Three framed solar panels lie side by side across two rails on a moored raft; this is one rail, of 200 a year. Each panel is 538 mm wide, at 540 mm pitch, and is held to this rail by two M8 bolts 506 mm apart. From the rail's middle the bolts therefore fall at 253, 287 and 793 mm to each side. A flat aluminium plate is fixed to the rail's side for good, centred 792 mm out at each end, and carries it. In a gale the whole 900 N on the array can bear on one rail, upward or downward. The rail shouldn't stick out past the panels, and it stays outdoors.

With 900 N shared by six bolts, the outer two load the end plates almost directly. The inner four bend the rail by 150 x (0.505 + 0.539) = 157 N m at the middle. A 6061 box section of 40 x 30 x 2.5 mm, laid flat, takes that with about 85 MPa at the inner bolt holes. The plates are welded on at the ends, where there is hardly any bending, so the softened metal doesn't matter.

The 40 mm face gives the panel frames a broad seat. Each bolt hole is 9 mm in the lower wall and 16.5 mm in the upper one. A sleeve drops in from above and stands on the lower wall, so tightening a bolt doesn't crush the section.

The length is 1,614 mm, just inside the panels' 1,618 mm, and leaves 14 mm beyond the last bolt. Sawing and jig drilling are all it needs before the welding.

The model, in build123d:

```python
"""Array rail."""

from build123d import *

CLEAR = {3: 3.4, 4: 4.5, 5: 5.5, 6: 6.6, 8: 9, 10: 11, 12: 13.5}  # clearance holes, ISO 273 medium
BAR_W, BAR_H, BAR_WALL, BAR_R = 40, 30, 2.5, 4  # box section: width, height, wall and outer corner radius
SLEEVE_HOLE = 16.5
MODULE_PITCH = 540
MODULE_HOLE_X = 253
ARRAY_RAIL_L = 1614
UP = (Align.CENTER, Align.CENTER, Align.MIN)
DOWN = (Align.CENTER, Align.CENTER, Align.MAX)


def box_section(plane, w, h, wall=BAR_WALL, r=BAR_R):
    with BuildSketch(plane) as section:
        RectangleRounded(w, h, r)
        RectangleRounded(w - 2 * wall, h - 2 * wall, r - wall, mode=Mode.SUBTRACT)
    return section.sketch


MODULE_X = [k * MODULE_PITCH for k in (-1, 0, 1)]
MODULE_BOLT_X = [x + side * MODULE_HOLE_X for x in MODULE_X for side in (-1, 1)]

with BuildPart() as rail:
    extrude(box_section(Plane.YZ, BAR_W, BAR_H), ARRAY_RAIL_L / 2, both=True)
    with Locations(*[(x, 0, 0) for x in MODULE_BOLT_X]):
        Cylinder(CLEAR[8] / 2, BAR_H, align=DOWN, mode=Mode.SUBTRACT)
        Cylinder(SLEEVE_HOLE / 2, BAR_H, align=UP, mode=Mode.SUBTRACT)

result = rail.part
```
